- Keeps feet out of the track of a stacker's load wheel. One on each side, 40 a year.
- Datum: the load axle, 100 mm over the floor; outward sizes from the outer face of the chassis rail.
- Wheel: 200 mm diameter, from 5 to 105 mm outward. The end of a turning shaft reaches 117 mm.
- Rail: 25.4 mm thick, its end face 112 mm ahead of the axle.
- Fork carriage: when it is lowered, its bolt heads pass 128 mm ahead of the axle and stop 45 mm above axle height.
- M10 threads: two in that end face, in the middle of the rail's thickness; two in the rail's side, 285 mm behind the axle. Both pairs lie 20 mm above and below axle height.
- The truck travels both ways. The guard may reach 145 mm outward and must clear the floor by 25 mm.
- Loads: knocks from shoes and pallets; no wheel load.

A strip wrapped round the wheel and bolted to the rail at both ends protects it from front, side and rear. I cut it by laser from 7.94 mm S235 and bend it three times with a 10 mm inside radius, so there is no weld.

The inner face runs 121 mm outward, 4 mm clear of the turning shaft. The front leg lies flat on the rail's end, 12 mm ahead of the tyre, and its outer face stays 8 mm clear of the fork carriage. Behind the wheel the strip returns to the rail at 45°, which pushes a foot aside rather than catching it.

It is 140 mm high and centred on the axle, so its lower edge is 30 mm over the floor. Since it is symmetrical about axle height, the same piece turned over fits the other side. Round 11 mm holes give the bolts only 0.5 mm of play each way, which is too little for bending tolerance at the rear: 1° of error at either of the first two bends shifts the rear holes by 121 × tan 1° = 2.1 mm along the rail. So the rear pair are slots 11 mm high and 20 mm long, with washers under the bolt heads; that gives 5 mm each way, enough for 1° at both bends together, which is 4.2 mm. The edges are broken by 0.3 mm where shoes meet them.

The model, in OpenSCAD:

```openscad
// Wheel guard.
// Pushes a foot out of the load wheel's track, 30 over the floor. The load axle
// lies at y = z = 0; x counts from the middle of the truck, so the rail's outer
// face is at x = 410.

$fn = 96;

RIB = 7.94;
HEAVY = 25.4;
CLEAR = 11;  // for M10
EDGE_BREAK = 0.3;  // on the cut edges that a hand meets
RAIL_X = 410;
RAIL_NOSE = 112;
RAIL_IN = RAIL_X - HEAVY;
WHEEL_W = 100;
LOAD_X = 465;
SHAFT_END = WHEEL_W / 2 + 12;
GUARD_X = LOAD_X + SHAFT_END + 4;
GUARD_H = 140;
GUARD_FOOT = -285;
GUARD_BOLT_Z = [-20, 20];
GUARD_SLOT = 20;  // along the rail, for 5 either way in the bends
BEND_R = 10;  // inside
eps = 0.01;

plan = [
    [RAIL_IN - 3, RAIL_NOSE],
    [GUARD_X, RAIL_NOSE],
    [GUARD_X, -RAIL_NOSE],
    [RAIL_X, RAIL_X - GUARD_X - RAIL_NOSE],
    [RAIL_X, GUARD_FOOT - 25]
];

function unit(a) = [cos(a), sin(a)];

// The angle of the normal to the left of the way from p to q.
function left(p, q) = atan2(q[0] - p[0], p[1] - q[1]);

// The stations round a bend at p, each a point on the sheet's near face and the
// angle of its normal there, which turns from a to b.
function bend(p, a, b, t, r) =
    let (
        k = b < a ? r : -(r + t),
        centre = p - k * (unit(a) + unit(b)) / (1 + cos(b - a)),
        n = ceil($fn * abs(b - a) / 360)
    )
    [for (i = [0:n]) let (w = a + (b - a) * i / n) [centre + k * unit(w), w]];

// A bent sheet of height h, with its long edges chamfered by c. The points follow
// one face; the metal lies to the left of them, with inside radius r.
module folded(points, t, r, h, c) {
    last = len(points) - 1;
    ways = [for (i = [0:last - 1]) left(points[i], points[i + 1])];
    stations = concat(
        [[points[0], ways[0]]],
        [for (i = [1:last - 1]) for (s = bend(points[i], ways[i - 1], ways[i], t, r)) s],
        [[points[last], ways[last - 1]]]
    );
    section = [
        [c, -h / 2], [t - c, -h / 2], [t, c - h / 2], [t, h / 2 - c],
        [t - c, h / 2], [c, h / 2], [0, h / 2 - c], [0, c - h / 2]
    ];
    m = len(section);
    n = len(stations);

    polyhedron(
        points = [
            for (s = stations) for (q = section)
                let (p = s[0] + q[0] * unit(s[1])) [p[0], p[1], q[1]]
        ],
        faces = concat(
            [[for (j = [0:m - 1]) j]],
            [
                for (i = [0:n - 2]) for (j = [0:m - 1])
                    let (k = (j + 1) % m)
                    [i * m + k, i * m + j, (i + 1) * m + j, (i + 1) * m + k]
            ],
            [[for (j = [m - 1:-1:0]) (n - 1) * m + j]]
        )
    );
}

// A cutter for a slot along x, up through a sheet of thickness t, chamfered by c on both faces.
module slot(length, d, t, c) {
    module stretched() {
        hull()
            for (x = [-1, 1] * (length - d) / 2)
                translate([x, 0, 0])
                    children();
    }

    stretched()
        translate([0, 0, -eps])
            cylinder(d = d, h = t + 2 * eps);
    stretched()
        translate([0, 0, -eps])
            cylinder(r1 = d / 2 + c + eps, r2 = d / 2, h = c + eps);
    stretched()
        translate([0, 0, t - c])
            cylinder(r1 = d / 2, r2 = d / 2 + c + eps, h = c + eps);
}

module wheel_guard(edge = EDGE_BREAK) {
    difference() {
        folded(plan, RIB, BEND_R, GUARD_H, edge);

        // upright edges at the two ends of the sheet
        for (p = [
            plan[0], plan[0] + [0, RIB],
            plan[4], plan[4] + [RIB, 0]
        ])
            translate([p[0], p[1], 0])
                cylinder(r = edge, h = GUARD_H + 2, center = true, $fn = 4);

        for (z = GUARD_BOLT_Z) {
            translate([RAIL_X, GUARD_FOOT, z])
                rotate([90, 0, 90])
                    slot(GUARD_SLOT, CLEAR, RIB, edge);
            translate([RAIL_X - HEAVY / 2, RAIL_NOSE - 1, z])
                rotate([-90, 0, 0])
                    cylinder(d = CLEAR, h = RIB + 2);
        }
    }
}

wheel_guard();
```
